This gear drives a robot's carriage along a fixed rack.

Rack: normal module 3, 20° pressure angle, left-hand teeth at 19.53°, so that the step along the travel is 10 mm; 30 mm wide, hardened.

Gearbox shaft, datum its shoulder: 32 mm diameter, 29 mm long, with a parallel key 10 mm wide to DIN 6885. An end screw with a 42 mm washer clamps the gear against the shoulder. The shaft's distance from the rack is set at assembly.

Duty: 1 m/s, 2.7 kN continuous and 8 kN peak, both ways, two shifts, greased. The gearbox gives at most 300 N m and 450 rpm. Play in the mesh may reach 0.2 mm. The gear must come off for replacement. Thirty are needed a year.

The gearbox brackets the size: 8 kN at 300 N m allows a pitch radius of 37.5 mm at most, and 1 m/s at 450 rpm needs at least 21 mm. Within that, the keyway decides. With 17 teeth only 3.4 mm would remain between the keyway's corners and the tooth root. Twenty teeth give a pitch radius of 31.8 mm and leave 8.1 mm, 2.7 modules. They also move the carriage exactly 200 mm a turn, at 300 rpm and 255 N m peak.

The face is 30 mm wide, like the rack, and stands 1 mm proud of the shaft's end, so the washer clamps the gear. The helix is right-hand, to mesh with the left-hand rack.

At 8 kN the tooth root sees about 8,000/(30 × 3 × 0.34) = 260 MPa, reversing, with sliding at the flanks. That calls for a hard skin on a tough core: 16MnCr5, hobbed and case-hardened. The permitted play of 0.2 mm lets the teeth stay unground. The bore is ground after hardening, to run true, and has 0.5 mm lead-ins.

The part in CadQuery (millimetres):

```python
"""Pinion. The origin is on its axis, at the middle of its width; the shaft's shoulder lies at z = -15."""

import math
import cadquery as cq

LEAD_IN = 0.5
MODULE, PINION_TEETH, RACK_STEP, BACKLASH = 3, 20, 10, 0.2  # the most backlash allowed
HELIX = math.degrees(math.acos(math.pi * MODULE / RACK_STEP))
RACK_W = 30
PINION_R = PINION_TEETH * RACK_STEP / (2 * math.pi)
PINION_BORE, PINION_KEY, PINION_KEY_TOP = 32, 10, 19.3  # DIN 6885
SIDES = (-1, 1)


def sin(angle):
    return math.sin(math.radians(angle))


def cos(angle):
    return math.cos(math.radians(angle))


def tan(angle):
    return math.tan(math.radians(angle))


def bore(d, width):
    """A locating bore with its lead-in."""
    r, end = d / 2, width / 2
    return (
        cq.Workplane("XZ")
        .polyline([(0, -end), (r + LEAD_IN, -end), (r, LEAD_IN - end), (r, end - LEAD_IN), (r + LEAD_IN, end), (0, end)])
        .close()
        .revolve(360, (0, 0), (0, 1))
    )


def involute(pitch_r, step, pressure, low, high, backlash, count=4):
    """Radius and half the tooth's angle along one flank, from root to tip."""
    base = pitch_r * cos(pressure)
    roll = lambda r: math.degrees(math.sqrt(max(r / base, 1) ** 2 - 1) - math.acos(min(base / r, 1)))
    half = math.degrees((step / 2 - backlash) / (2 * pitch_r)) + roll(pitch_r)
    start = max(base, low)
    return [(r, half - roll(r)) for r in [low] * (low < base) + [start + (high - start) * (k / count) ** 1.4 for k in range(count + 1)]]


def helical_teeth(backlash):
    flank = involute(PINION_R, RACK_STEP, math.degrees(math.atan(tan(20) / cos(HELIX))), PINION_R - 1.25 * MODULE, PINION_R + MODULE, backlash)
    twist = math.degrees(RACK_W * tan(HELIX) / PINION_R)
    flanks = [[(r * cos(middle + side * a), r * sin(middle + side * a)) for r, a in flank[::-side]] for k in range(PINION_TEETH) for middle in [360 * k / PINION_TEETH - twist / 2] for side in SIDES]
    profile = cq.Workplane("XY", origin=(0, 0, -RACK_W / 2)).moveTo(*flanks[0][0])
    for rising, falling, following in zip(flanks[::2], flanks[1::2], flanks[2::2] + flanks[:1]):
        profile = (
            profile.lineTo(*rising[1])
            .spline(rising[2:], includeCurrent=True)
            .lineTo(*falling[0])
            .spline(falling[1:-1], includeCurrent=True)
            .lineTo(*falling[-1])
            .lineTo(*following[0])
        )
    return profile.close().twistExtrude(RACK_W, twist)


keyway = cq.Workplane("XY").box(PINION_KEY_TOP, PINION_KEY, 2 * RACK_W, centered=(False, True, True))

result = helical_teeth(BACKLASH).cut(bore(PINION_BORE, RACK_W)).cut(keyway)
```
